Each of the drone's two tail panels plugs into a socket on the fuselage. This part closes the panel's foam root. One design should serve left and right, 1,200 a year.

Datum: hinge line at the root; distances forward along the chord. The root face is swept 5° from square to the hinge line. The foam section is symmetric, a 19.5 mm aerofoil that the wedge for its 3 mm trailing edge thickens to 20.4 mm, with its nose at 149.5.

- **Spar:** Ø5.9 tube at 45, parallel to the hinge line, carries bending.
- **Hook:** turned, Ø6, held by an M2 screw from behind, at 92; its base lies 9.2 mm inboard of the datum.
- **Socket:** has a slot 4.8 mm along the chord and 4.1 across, at 121, to set the panel's angle.
- **Servo drive:** turns on the hinge line and needs Ø9 clear.

Twist about the spar reaches 0.6 N m. The panel has two separate hollows at its root, from 16 to 38 and from 52 to 132, and both must breathe up to 4,000 m.

The spar alone would let the panel turn, so the rib adds a peg in the socket's slot, 76 mm ahead of it. The twist puts 0.6 / 0.076 = 8 N on the peg. At Ø4, with a lever of at most 6.5 mm, its root sees 8 MPa.

Peg, collar and cap come out of one injection mould in ASA, which stands sunlight. The peg is 9 mm long, and its coned tip finds the slot. At its root it has 0.1 mm of play across the slot, less than 0.1° of panel angle.

The plate is 1.6 mm thick, and a 1.2 mm rim laps the foam ahead of the hinge. A collar holds the spar; its walls taper from 1.5 mm at the plate to 1.4 mm. A pad 4 mm deep backs the hook.

A round relief clears the servo's drive. Two Ø4 holes, at 24 and 70, let one hollow each breathe into the joint. Everything lies on the section's middle plane, so the rib fits either side when turned over.

The part in FreeCAD (millimetres):

```python
"""Tail rib."""

import math
import FreeCAD as App
import Part
from FreeCAD import Vector

VENT = 4
TAIL_VENTS = (24, 70)
EDGE = 3  # trailing edges, as thin as the foam fills
TUBE_PLAY = 0.1
TAIL_SWEEP = 5
TAIL_ROWS = [(0, 149.5, -48, 19.5), (314, 67.5, -70.7, 13.5)]
TAIL_SPAR_Y = 45
JOINER = (8, 6, 45)
TAIL_LATCH = (-9.2, 92)
TAIL_PEG_Y = 121
TAIL_PEG = (4, 9, 2.5)
PLATE, RIM, PROUD, DRAFT, BORE_DRAFT, COLLAR, COLLAR_WALL = 1.6, 1.2, 0.3, 0.8, 1, 5, 1.6
RIB_WIDTH = 11
RIB_NOSE = 3.5
HOOK_HEAD = 6
HOOK_PAD = 4
HINGE_GAP = 1
X = Vector(1, 0, 0)
Z = Vector(0, 0, 1)


def tan(degrees):
    return math.tan(math.radians(degrees))


def rod(d, start, end, draft=0):
    """A round bar; with draft it narrows toward its end."""
    way = end - start
    if draft:
        return Part.makeCone(d / 2, d / 2 - way.Length * tan(draft), way.Length, start, way)
    return Part.makeCylinder(d / 2, way.Length, start, way)


def ordinate(s, depth, edge):
    """Half thickness of a four-digit aerofoil at the share s of its chord."""
    return 5 * depth * (0.2969 * math.sqrt(s) - 0.126 * s - 0.3516 * s**2 + 0.2843 * s**3 - 0.1036 * s**4) + edge * s / 2


def tail_foil(span, front, back, depth, grow=0, upto=1):
    """The tail's aerofoil, grown all round, and cut off at the share upto."""
    def point(t):
        s = min(upto * t * t, 1)
        return Vector(front + (back - front) * s, math.copysign(ordinate(s, depth, EDGE), t), 0)

    points = []
    for t in (k / 14 for k in range(-14, 15)):
        out = (point(min(t + 1e-4, 1)) - point(max(t - 1e-4, -1))).normalize().cross(Z)
        grown = point(t) + out * grow
        points.append(Vector(span, grown.x - grow * t**8, grown.y))
    curve = Part.BSplineCurve()
    curve.interpolate(Points=points, Parameters=[float(k) for k in range(29)])
    wire = Part.Wire([curve.toShape(), Part.makeLine(points[-1], points[0])])
    # the tail's root joint, as seen from its swept hinge line
    return wire.rotated(Vector(0, 0, 0), Z, TAIL_SWEEP)


def rim_zone():
    """All between the joint and the rim's free edge, which runs from the rear forward."""
    rear, corner, nose = Vector(8, HINGE_GAP, -300), Vector(11.5, 90, -300), Vector(RIB_NOSE, 154, -300)
    radius = 350
    come, go = (corner - rear).normalize(), (nose - corner).normalize()
    turn = come.getAngle(go)
    out = (come + go).normalize().cross(Z)
    leg, rise = radius * math.tan(turn / 2), radius / math.cos(turn / 2) - radius
    start, middle, end = corner - come * leg, corner - out * rise, corner + go * leg
    joint_rear = Vector(-1, HINGE_GAP - RIB_WIDTH * tan(BORE_DRAFT), -300)
    joint_nose = Vector(-1, 154, -300)
    outline = Part.Wire([
        Part.makeLine(joint_rear, rear),
        Part.makeLine(rear, start),
        Part.Arc(start, middle, end).toShape(),
        Part.makeLine(end, nose),
        Part.makeLine(nose, joint_nose),
        Part.makeLine(joint_nose, joint_rear),
    ])
    return Part.Face(outline).extrude(Z * 600).rotated(Vector(0, 0, 0), Z, TAIL_SWEEP)


def tail_cap():
    """The rib's shell on the end of the foam: its outside within the rim's zone, less the room in it."""
    depth = RIB_WIDTH + 2
    lean = depth * tan(DRAFT)
    row = TAIL_ROWS[0]
    outside = Part.makeLoft([
        tail_foil(*row, grow=PROUD + lean),
        tail_foil(*row, grow=PROUD).translated(X * depth),
    ], True, True)
    room = Part.makeLoft([
        tail_foil(*row, grow=PROUD - RIM, upto=0.75).translated(X * PLATE),
        tail_foil(*row, grow=PROUD - RIM + lean, upto=0.75).translated(X * (depth + 1)),
    ], True, True)
    return outside.common(rim_zone()).cut(room)


def tail_joint_x(y):
    return -y * tan(TAIL_SWEEP)


def tail_spar_rod(d, x0, x1, draft=0):
    return rod(d, Vector(x0, TAIL_SPAR_Y, 0), Vector(x1, TAIL_SPAR_Y, 0), draft)


def arm_relief(x0, x1):
    return rod(9, Vector(x0, 0, 0), Vector(x1, 0, 0), -DRAFT)


joint, d = tail_joint_x(TAIL_SPAR_Y), JOINER[1] - TUBE_PLAY
latch = Vector(*TAIL_LATCH, 0)

peg, length, cone = TAIL_PEG
peg_root = Vector(tail_joint_x(TAIL_PEG_Y), TAIL_PEG_Y, 0)
peg_neck = peg_root - X * (length - cone)

rib = tail_cap().fuse([
    tail_spar_rod(d + 2 * COLLAR_WALL, joint + 1, joint + COLLAR, DRAFT),
    rod(HOOK_HEAD, latch, latch + X * HOOK_PAD, DRAFT),
    rod(peg, peg_root + X, peg_root),
    rod(peg, peg_root, peg_neck, 0.6),
    Part.makeCone(peg / 2 - (length - cone) * tan(0.6), peg / 4, cone, peg_neck, X * -1),
]).removeSplitter()

holes = [
    tail_spar_rod(d + 0.1, joint - 1, joint + COLLAR + 1, -BORE_DRAFT),
    rod(2.2, latch - X, latch + X * (HOOK_PAD + 1)),
    arm_relief(-2, RIB_WIDTH + 2),
]
for y in TAIL_VENTS:
    holes.append(rod(VENT, Vector(tail_joint_x(y) - 1, y, 0), Vector(tail_joint_x(y) + PLATE + 1, y, 0)))

result = rib.cut(holes).removeSplitter()
Part.show(result)
```
